We need the toothed wheel that drives and guides a wire conveyor belt in an oven. Eight go in each oven, so 4,800 a year.

The belt has cross wires of 1.6 mm at a 9.525 mm pitch, and the wheel pushes on these wires. It sits on a 12.7 mm square shaft and is tack-welded there; four wheels share a shaft, with their teeth in line.

Heights from the shaft's axis:
- The returning belt passes over rail flanges 27.8 mm below the axis, and under the wheel its wires must clear them by at least 2 mm.
- Heaters lie between the upper and lower runs, so the wires' centre lines must be at least 48 mm apart.

A jammed belt puts up to 103 N on one wheel's teeth, and pulls a wheel against its shaft with up to 205 N. It runs under food at less than 5 rpm, with no lubrication.

The two heights settle the tooth count. With 16 teeth the wires' centres run at a radius of 4.76 / sin 11.25° = 24.4 mm, so the runs are 48.8 mm apart and the wires clear the flanges by 2.6 mm. With 17 teeth only 1.1 mm is left there; with 15 the runs are 45.8 mm apart.

At this speed and load a flat profile is enough, so the wheel is laser-cut from 6.35 mm grade 304 plate, with no gear cutting and no mould. The thickness gives the wire a broad edge to rest on and the tack welds something to hold.

The wires sit on a root circle of 47.2 mm, between the teeth. The tips reach 54.5 mm across, 2 mm above the wires. Each tooth tapers, and at the wires' centres it leaves a gap of 5 mm for a 1.6 mm wire, so a slightly stretched belt still drops in. Its corners are rounded to 0.8 mm, so the wires slide off cleanly.

The 13.0 mm square bore slips over the bar and sets the teeth in line.

The part in FreeCAD (millimetres):

```python
"""Belt wheel."""

import math
import FreeCAD as App
import Part
from FreeCAD import Vector

BELT_PITCH = 9.525
BELT_WIRE = 1.6
SQUARE = 12.7
WHEEL_TEETH = 16
WHEEL_D = 54.5
WHEEL_T = 6.35
WHEEL_R = BELT_PITCH / 2 / math.sin(math.pi / WHEEL_TEETH)

root = WHEEL_R - BELT_WIRE / 2

origin = Vector(0, 0, 0)
z_axis = Vector(0, 0, 1)
bottom = -WHEEL_T / 2

outline = Part.makePolygon([
    Vector(root - 1, -2.8, bottom),
    Vector(WHEEL_D / 2, -1.4, bottom),
    Vector(WHEEL_D / 2, 1.4, bottom),
    Vector(root - 1, 2.8, bottom),
    Vector(root - 1, -2.8, bottom),
])
tooth = Part.Face(outline).extrude(Vector(0, 0, WHEEL_T))

wheel = Part.makeCylinder(root, WHEEL_T, Vector(0, 0, bottom))
teeth = [tooth.rotated(origin, z_axis, i * 360 / WHEEL_TEETH) for i in range(WHEEL_TEETH)]
wheel = wheel.multiFuse(teeth).removeSplitter()

# Round the tips and roots, then turn a gap onto the X axis
upright = [e for e in wheel.Edges if e.BoundBox.ZLength > WHEEL_T / 2]
wheel = wheel.makeFillet(0.8, upright).rotated(origin, z_axis, 180 / WHEEL_TEETH)

# Square bore
side = SQUARE + 0.3
wheel = wheel.cut(Part.makeBox(side, side, 2 * WHEEL_T, Vector(-side / 2, -side / 2, -WHEEL_T)))

result = wheel
Part.show(result)
```
